Six of these a year tie together the frame of a towed underwater vehicle, each along one lower edge between two bulkheads 1,281 mm apart, held by an M8 bolt through each bulkhead. From the aft end, M6 screws pass through it into cross supports at 192.5, 487.5, 690.5, 985.5 and 1,074, whose seats lie 20 inside the skin in notches 28 wide; the skin's M4 screws come in from outside at 31 and every 179 up to 1,105, and at 1,181, while the inner face takes zinc anodes on M5 screws at 136 and 1,026 and M4 earth lugs at 169, 589 and 1,057. A 2.1 kN upward pull on the nose puts 1.4 kN along the rail and 525 N across its forward end, all in seawater.

The seats fix the height at 20, and a 20 mm square bar leaves 4 mm each side in the notches. I saw it from 6061-T6 and drill and tap it in a jig.

The worst section is the forward support's screw hole, 207 mm from the end. If that end is taken as free, it carries 525 x 207 = 109 N m. With a 6.6 hole and its countersink the section modulus is about 757 mm³, so bending gives 144 MPa; the pull along the rail adds 6. Yield is about 240.

The M6 holes are countersunk on the outer face, so the skin lies flat over the heads. Skin screws get M4 threads 10 deep, and the end bolts M8 threads 18 deep.

The bar is anodised against the sea, but its ends and the seats of anodes and lugs are masked. Bare metal there joins the frame to its zinc.

The part in build123d (millimetres):

```python
"""Lower rail. Bare at its ends, and where the anodes and the earth lugs lie.
x runs forward, from -521 at the aft end to 760. The outer face, toward the skin, is drawn up, at z = 0; in the vehicle it faces down."""

import math
from build123d import *

BOW_SEAM = 620
BOW_FIN_X = 725
STERN_FIN_X = -486
LATERAL_STANDOFF = 62
CASE_W = 70
PLATE_T = 9.53
SADDLE_T = 19
BOW_WALL_X = BOW_FIN_X + CASE_W / 2  # each drive bulkhead's face toward the middle
STERN_WALL_X = STERN_FIN_X - CASE_W / 2
LATERAL_WALL_X = BOW_SEAM - LATERAL_STANDOFF
RAIL = 20
BAY_X = 68  # middle of the housing bay
FOAM_T = 92
SADDLE_XS = [BAY_X + way * (FOAM_T + SADDLE_T / 2 + k * (3 * FOAM_T + SADDLE_T)) for way, k in ((-1, 1), (-1, 0), (1, 0), (1, 1))]
COVER_SCREW_XS = [-490 + 179 * k for k in range(7)]
NOSE_SCREW_X = 660
ANODE_XS = (-385, 505)
RAIL_EARTH_XS = (-352, BAY_X, 536)
STUD_THREAD = 10
PITCH = {3: 0.5, 4: 0.7, 5: 0.8, 6: 1, 8: 1.25, 10: 1.5, 12: 1.75}
CLEARANCE = {3: 3.4, 4: 4.5, 5: 5.5, 6: 6.6, 8: 9}  # ISO 273 medium
SINK = {4: 9.2, 6: 13.7}  # for ISO 10642 heads
SIDES = (1, -1)  # port, starboard
FLIP = Rot(180, 0, 0)


def tan(degrees):
    return math.tan(math.radians(degrees))


def facing(at, normal):
    """A place on a face: its z is the face's outward normal."""
    return Plane(at, z_dir=normal).location


def outline(points, radii=None):
    """A face through corner points; radii rounds the corners that it names by index."""
    with BuildSketch() as sketch:
        Polygon(*(points if sum(a[0] * b[1] - a[1] * b[0] for a, b in zip(points, points[1:] + points[:1])) > 0 else points[::-1]), align=None)
        for index, radius in (radii or {}).items():
            fillet(sketch.vertices().sort_by_distance((*points[index], 0))[0], radius)
    return sketch.sketch


def lathe_section(profile, radii=None):
    """Half the section of a round piece, from (diameter, z) corners."""
    return Plane.XZ * outline([(d / 2, z) for d, z in profile], radii)


def drill_depth(size, depth):
    return depth + 3 * PITCH[size]


class Tapped(BasePartObject):
    """A blind metric thread, with its core hole three pitches deeper."""

    def __init__(self, size, depth):
        core, deep = size - PITCH[size], drill_depth(size, depth)
        section = lathe_section([(0, 0), (size, 0), (size, -depth), (core, -depth), (core, -deep), (0, -deep - core / 2 / tan(59))])
        super().__init__(Solid.revolve(section.face(), 360, Axis.Z), mode=Mode.SUBTRACT)


def sink_profile(size, wall):
    d, top = CLEARANCE[size], SINK[size]
    return [(top, 1), (top, 0), (d, (d - top) / 2), (d, -wall - 1)]


class Countersunk(BasePartObject):
    """A clearance hole for a countersunk screw, through so much wall; with slide, a slot that reaches so far each way along x."""

    def __init__(self, size, wall, slide=0):
        profile = sink_profile(size, wall)
        hole = Solid.revolve(lathe_section([(0, 1), *profile, (0, -wall - 1)]).face(), 360, Axis.Z)
        if slide:
            section = Plane.YZ.offset(-slide) * outline([(side * d / 2, z) for side in SIDES for d, z in profile[::side]])
            hole = Solid.extrude(section.face(), (2 * slide, 0, 0)).fuse(*[Pos(way * slide, 0) * hole for way in SIDES])
        super().__init__(hole, mode=Mode.SUBTRACT)


RAIL_FIX_XS = [*SADDLE_XS, LATERAL_WALL_X - PLATE_T / 2]
RAIL_END_HOLES = [facing((STERN_WALL_X, 0, -RAIL / 2), (-1, 0, 0)), facing((BOW_WALL_X, 0, -RAIL / 2), (1, 0, 0))]


def rail(stud_xs):
    with BuildPart() as bar:
        with Locations((STERN_WALL_X, 0, 0)):
            Box(BOW_WALL_X - STERN_WALL_X, RAIL, RAIL, align=(Align.MIN, Align.CENTER, Align.MAX))
        with Locations(*RAIL_END_HOLES):
            Tapped(8, 18)
        with Locations(*[(x, 0, 0) for x in RAIL_FIX_XS]):
            Countersunk(6, RAIL)
        with Locations(*[(x, 0, 0) for x in (*COVER_SCREW_XS, NOSE_SCREW_X)]):
            Tapped(4, 10)
        for x in stud_xs:
            with Locations((x, 0, 0)):
                Hole(STUD_THREAD / 2)
    return bar.part


ANODE_HOLES, RAIL_EARTH_HOLES = [[Pos(x, 0, -RAIL) * FLIP for x in xs] for xs in (ANODE_XS, RAIL_EARTH_XS)]

with BuildPart() as bar:
    add(rail(()))
    with Locations(*ANODE_HOLES):
        Tapped(5, 13)
    with Locations(*RAIL_EARTH_HOLES):
        Tapped(4, 9)

result = bar.part
```
